This board is one long side of the wooden frame that holds a folding attic ladder in a ceiling opening. Positions are (mm from the frame's hinge end, mm above the ceiling face).

- Frame 1160 long. Board's inner face 330 from the frame's centre line; the opening's edge is at 360.
- End boards: 20 thick, 680 long, centred, flush with the frame's ends.
- Hatch lip: reaches 337 from the centre line; its seal closes against a ledge 15 above the ceiling face.
- M6 × 16 screws through 3 mm steel: hinge at (274, 69), (157, 92), (99, 103), 510 N in all; spring anchor at (212, 120), (184, 120), 510 N.
- Stay at (596, 120): 940 N, mostly downward, on a bush with a spigot 11 across and 8 long, held by an M6 screw that reaches the outer face.
- Handrail, M6: (1068, 126), (1042, 126), (1083, 98), (1029, 94), (916, 84).
- Dry loft. 30,000 a year.

Planed pine takes screws, nails and glue, and needs only crosscutting, routing and drilling. A thickness of 20 mm leaves 10 mm for packing in the opening. A height of 140 mm keeps 10 mm of wood above the highest hole.

A rebate 15 high and 10 deep along the lower edge makes the seal's ledge and gives the lip 3 mm of side room. Rebates 20 wide and 10 deep take the end boards, with three 1.6 mm nail pilots at each.

All M6 points get 7.7 mm holes for tee nuts driven from outside. At hinge and anchor the nuts are sunk in 20 mm counterbores, 5.3 deep, under plugs. A 16 mm screw then engages 9 mm of a 12 mm nut; with the nut on the surface it would be under 4. The stay's hole opens to 11 mm for 8.5 mm of depth, so the spigot does not bottom before its flange seats.

CAD program (CadQuery, mm):

```python
"""Near board."""

import cadquery as cq

NEAR = -1
FRAME_L = 1160
FRAME_H = 140
BOARD_T = 20
REBATE_W, REBATE_H = 10, 15
NAIL_Z, NAIL_PILOT = (40, 80, 120), 1.6
CORNERS = (-BOARD_T / 2, BOARD_T / 2 - FRAME_L)
HANDRAIL_NUTS = [(-1068, 126), (-1042, 126), (-1083, 98), (-1029, 94), (-916, 84)]  # ready for the optional handrail
NUT_HOLE = 7.7
NUT_T = 1.3
PLUG_D, PLUG_T = 20, 4  # over the sunk tee nuts of hinges and anchors
LONG_PIVOT, SHORT_PIVOT = (-248, 74), (-131, 97)  # on the frame
PLATE_SCREWS = (-27, 93, 152)
STAY_PIVOT = (-596, 120)
BUSH_PIN = 11
BUSH_SEAT = 8.5
ANCHOR_AT = (-198, 134)
ANCHOR_SCREWS = (-14, 14)
ANCHOR_DROP = 14

A = cq.Vector(*LONG_PIVOT)
B = cq.Vector(*SHORT_PIVOT)
HOOK = cq.Vector(*ANCHOR_AT)
PLATE_POINTS = [A + (B - A).normalized() * d for d in PLATE_SCREWS]
ANCHOR_POINTS = [HOOK + cq.Vector(dx, -ANCHOR_DROP) for dx in ANCHOR_SCREWS]
SUNK_NUTS = [(p.x, p.y) for p in PLATE_POINTS + ANCHOR_POINTS]


def board_nuts(side):
    return [STAY_PIVOT] + (HANDRAIL_NUTS if side == NEAR else [])


side = NEAR

board = (
    cq.Workplane("XY")
    .pushPoints([(-side * FRAME_L / 2, FRAME_H / 2)])
    .rect(FRAME_L, FRAME_H)
    .extrude(-BOARD_T)
    # rebates for the hatch and the end boards
    .pushPoints([(-side * FRAME_L / 2, REBATE_H / 2)])
    .rect(FRAME_L, REBATE_H)
    .cutBlind(-REBATE_W)
    .pushPoints([(side * x, FRAME_H / 2) for x in CORNERS])
    .rect(BOARD_T, FRAME_H)
    .cutBlind(-REBATE_W)
    .pushPoints([(side * x, z) for x, z in board_nuts(side) + SUNK_NUTS])
    .hole(NUT_HOLE)
    .pushPoints([(side * STAY_PIVOT[0], STAY_PIVOT[1])])
    .hole(BUSH_PIN, BUSH_SEAT)
    .pushPoints([(side * x, z) for x in CORNERS for z in NAIL_Z])
    .hole(NAIL_PILOT)
    .copyWorkplane(cq.Workplane("XY", origin=(0, 0, -BOARD_T)))
    .pushPoints([(side * x, z) for x, z in SUNK_NUTS])
    .circle(PLUG_D / 2)
    .cutBlind(PLUG_T + NUT_T)
)

result = board
```
